We need the piece that closes the front of a servo motor round its shaft. It carries the shaft seal and holds the front bearing's outer ring in place.

All depths run rearward from the motor's mounting face. The flange has a round recess of 78 mm, 2.3 mm deep; from its floor a 52 mm bore runs in. The bearing's outer ring fills that bore from 7 to 22 mm and rests on a shoulder behind. A spring pushes it forward with 70 N. The seal is 25 x 45 x 7 mm and runs on a 24.9 mm shaft; a circlip on the shaft starts at 5.8 mm. The recess floor can take threads.

Nothing, screw heads included, may stand more than 3.5 mm forward of the mounting face. Lubricant lies in front, and none may get past. Fitters change the seal on site with hand tools. 6,000 a year.

Two jobs, clamping and sealing, sit on one axis, so this is a turned steel part with spigot and seal seat cut in one chucking.

The 51.96 mm spigot reaches the bearing at 7 mm. The rim's back lies at 2.0 mm, 0.3 clear of the recess floor, so the screws load the bearing and not the rim. The seal goes in from behind against a 1 mm lip round a 30 mm hole, and ends at 5.3 mm, half a millimetre before the circlip.

A groove 2 mm wide and 1.2 deep in the spigot squeezes a 1.5 mm O-ring by a fifth. It leaves 2.3 mm of wall over the seal.

The rim is 77 mm across and 3 mm thick. Three M3 pan heads on a 67 mm circle end 3.4 mm forward. Their holes are tapped M4: the M3 screws pass freely, and M4 screws jack the plate off its O-ring.

CAD program (CadQuery, mm):

```python
"""Seal plate. Carries the shaft seal, and clamps the outer ring of the front bearing.

Its origin is on the back of the rim, 2 mm behind the motor's mounting face; z runs rearward.
"""

import cadquery as cq

LEAD_IN = 0.5
HOLE_LEAD = 0.3
PLAY = 0.04
PLATE_X = 2
PLATE_D, PLATE_T, PLATE_BOSS_D, PLATE_BOSS_H = 77, 3, 57, 2
PLATE_PCD = 67
PLATE_DISH_D, PLATE_DISH, PLATE_CROWN_R, PLATE_FOOT_R = 46, 0.3, 1, 0.9
JACK_M = 4  # the plate's holes are tapped one size up, to jack it off its O-ring
SEAL_OD = 45
SEAL_X = -1.7
PLATE_HOLE_D = 30
PLATE_GROOVE_AT = 1.5
SEAT_GROOVE_W = 2
SEAT_GROOVE_DEPTH = 1.2
FRONT_OD = 52
FRONT_X = 7

PLATE_FRONT, PLATE_REAR, SEAL_FLOOR = -PLATE_T - PLATE_BOSS_H, FRONT_X - PLATE_X, SEAL_X - PLATE_X
SPIGOT_R = (FRONT_OD - PLAY) / 2

plate = (
    cq.Workplane("XZ")
    # front face, boss and rim
    .moveTo(PLATE_DISH_D / 2 + PLATE_DISH, PLATE_FRONT)
    .lineTo(PLATE_BOSS_D / 2 - PLATE_CROWN_R, PLATE_FRONT)
    .tangentArcPoint((PLATE_CROWN_R, PLATE_CROWN_R))
    .lineTo(PLATE_BOSS_D / 2, -PLATE_T - PLATE_FOOT_R)
    .tangentArcPoint((PLATE_FOOT_R, PLATE_FOOT_R))
    .lineTo(PLATE_D / 2 - HOLE_LEAD, -PLATE_T)
    .lineTo(PLATE_D / 2, HOLE_LEAD - PLATE_T)
    # back of the rim, and the spigot
    .lineTo(PLATE_D / 2, 0)
    .lineTo(SPIGOT_R, 0)
    .lineTo(SPIGOT_R, PLATE_REAR - LEAD_IN)
    .lineTo(SPIGOT_R - LEAD_IN, PLATE_REAR)
    # seal bore
    .lineTo(SEAL_OD / 2 + LEAD_IN, PLATE_REAR)
    .lineTo(SEAL_OD / 2, PLATE_REAR - LEAD_IN)
    .lineTo(SEAL_OD / 2, SEAL_FLOOR)
    .lineTo(PLATE_HOLE_D / 2, SEAL_FLOOR)
    # dished mouth
    .lineTo(PLATE_HOLE_D / 2, PLATE_FRONT + PLATE_DISH)
    .lineTo(PLATE_DISH_D / 2, PLATE_FRONT + PLATE_DISH)
    .close()
    .revolve(360, (0, 0), (0, 1))
)

groove = (
    cq.Workplane("XY", origin=(0, 0, PLATE_GROOVE_AT))
    .circle(PLATE_D / 2)
    .circle(FRONT_OD / 2 - SEAT_GROOVE_DEPTH)
    .extrude(SEAT_GROOVE_W)
)

holes = (
    cq.Workplane("XY", origin=(0, 0, -PLATE_T))
    .polarArray(PLATE_PCD / 2, 90, 360, 3)
    .circle(JACK_M / 2)
    .extrude(PLATE_T)
)

result = plate.cut(groove).cut(holes)
```
